The outer end of a lifting conveyor table is steadied by two floor-standing posts. Please design the foot that ties one post to the floor. Datum: the post's axis at floor level.

- The post is a 40 mm square tube. It starts 16 mm above the floor.
- 72 mm in front of the axis stands a balancing cylinder's rod, with an M16 end. It only pushes down, with 780 N.
- Rollers on the table press sideways on the post, across the line from post to rod: up to 200 N at 1.3 m height.
- At its lowest, the table's carriage comes to 310 mm above the floor.
- Concrete floor, M12 anchors.

24 feet a year.

One folded plate does both jobs: a floor part 136 by 240 mm, and an upright 230 mm high that lies against the back of the post. It is 6 mm S235, laser-cut and bent once. The upright ends 80 mm below the lowest carriage.

The roller force makes 200 N × 1.3 m = 260 N m. It acts in the plane of the upright, where 240 mm of width gives 6 × 240² / 6 = 57,600 mm³ and under 5 N/mm². The upright narrows to about 45 mm at the top, just wider than the post, since the weld along the post takes over the moment on the way up.

Two 14 mm anchor holes are 180 mm apart and 83 mm in front of the upright. The roller force tips the upright over one lower corner, 210 mm across from the far anchor, and lifts that side with 260 N m / 0.21 m = 1.24 kN. The floor part then levers on its front edge, 50 mm beyond the anchors, so an anchor sees up to 1.24 × 133 / 50 = 3.3 kN. Choose M12 anchors rated for that pull.

This makes the floor part the most stressed section: 1.24 kN × 83 mm = 103 N m. Half its width less the hole, 106 mm, gives 106 × 6² / 6 = 636 mm³ and about 162 N/mm², under the 235 N/mm² of S235.

The rod's M16 hole has only three pitches of thread. That is enough, because the rod presses on the floor and the thread just keeps it in place. The 9 mm inside bend clears the post's end, which stops 10 mm above the plate.

CAD program (CadQuery, mm):

```python
"""Leg foot."""

import cadquery as cq

BEND_RADIUS = 1.5  # inside, in sheet thicknesses
LEG_POST = 40
LEG_CYLINDER = (72, 0)


def make_leg_foot():
    t = 6
    back = -LEG_POST / 2 - t
    inner = BEND_RADIUS * t
    outer = inner + t

    # Sheet folded along the back and the floor
    piece = (
        cq.Workplane("XZ")
        .moveTo(back, 230)
        .lineTo(back, outer)
        .tangentArcPoint((back + outer, 0), relative=False)
        .lineTo(110, 0)
        .lineTo(110, t)
        .lineTo(back + outer, t)
        .tangentArcPoint((back + t, outer), relative=False)
        .lineTo(back + t, 230)
        .close()
        .extrude(120, both=True)
    )

    for side in (-1, 1):
        corner = (
            cq.Workplane("YZ", origin=(back, 0, 0))
            .polyline([(side * 121, 50), (side * 121, 231), (side * 22, 231)])
            .close()
            .extrude(t)
        )
        piece = piece.cut(corner)

    piece = piece.cut(cq.Workplane("XY").pushPoints([LEG_CYLINDER]).circle(16 / 2).extrude(t))
    piece = piece.cut(cq.Workplane("XY").pushPoints([(60, -90), (60, 90)]).circle(14 / 2).extrude(t))
    return piece


result = make_leg_foot()
```
